Between the front and rear legs of an excavator cab's side frame stands one upright. It carries the door's hinges on the left side, and props the roof on both sides if the machine rolls over.

- Floor plate: upper face at 112 mm.
- Roof member of the side frame: a 60 mm square tube, underside at 1,700 mm, directly above.
- Side skin: 3 mm sheet, lying on the frame's outer face. The door's hinges are fixed to it over this upright.
- Roll-over: the machine weighs 11.7 t. Take half of it, 57 kN, on one upright.
- Eighty a year.

The upright fills the height between floor and roof: 1,700 − 112 = 1,588 mm. I use 60 × 60 × 4 square tube in S355, like the roof member it meets, so their faces lie flush for the skin and the welds run all round. Two square saw cuts make it.

Under 57 kN the 855 mm² section, with its rounded corners, sees 67 MPa. Buckling matters more for something this slender: π² × 210,000 × 436,000 / 1,588² = 358 kN with pinned ends. The tube would yield before that, at 855 × 355 = 304 kN, so Euler's figure alone flatters it. With the reduction for a cold-formed tube of this slenderness (EN 1993-1-1, curve c) it holds 0.59 × 304 = 179 kN, three times the load. Side loads in a roll-over bend the whole frame, and only a test of the complete cab can settle those.

The flat 60 mm face also backs the thin skin behind the hinges. By itself that only takes push, and the upper hinge pulls outward. So the skin must be welded to the upright's edges, from inside, at both hinges; then the door's weight doesn't hang on 3 mm sheet alone.

The part in CadQuery (millimetres):

```python
"""Cab pillar, upright along z. Its lower end is at z = 0, which is the floor plate's upper face, at 112 in the brief."""

import cadquery as cq

CAB_TUBE = 60
TUBE_WALL = 4
FLOOR = 112
CAB_SKIN = [(800, FLOOR), (800, 800), (625, 1760), (-470, 1760), (-550, 900), (-270, 330), (-270, FLOOR)]


def box(wide, high, radius):
    return cq.Sketch().rect(wide, high).vertices().fillet(radius).reset()


PILLAR_LONG = CAB_SKIN[2][1] - CAB_TUBE - FLOOR
TUBE_SECTION, TUBE_BORE = (CAB_TUBE, CAB_TUBE, 2 * TUBE_WALL), (CAB_TUBE - 2 * TUBE_WALL, CAB_TUBE - 2 * TUBE_WALL, TUBE_WALL)
length = PILLAR_LONG

tube = cq.Workplane("XY").placeSketch(box(*TUBE_SECTION)).extrude(length)
bore = cq.Workplane("XY").placeSketch(box(*TUBE_BORE)).extrude(length)

result = tube.cut(bore)
```
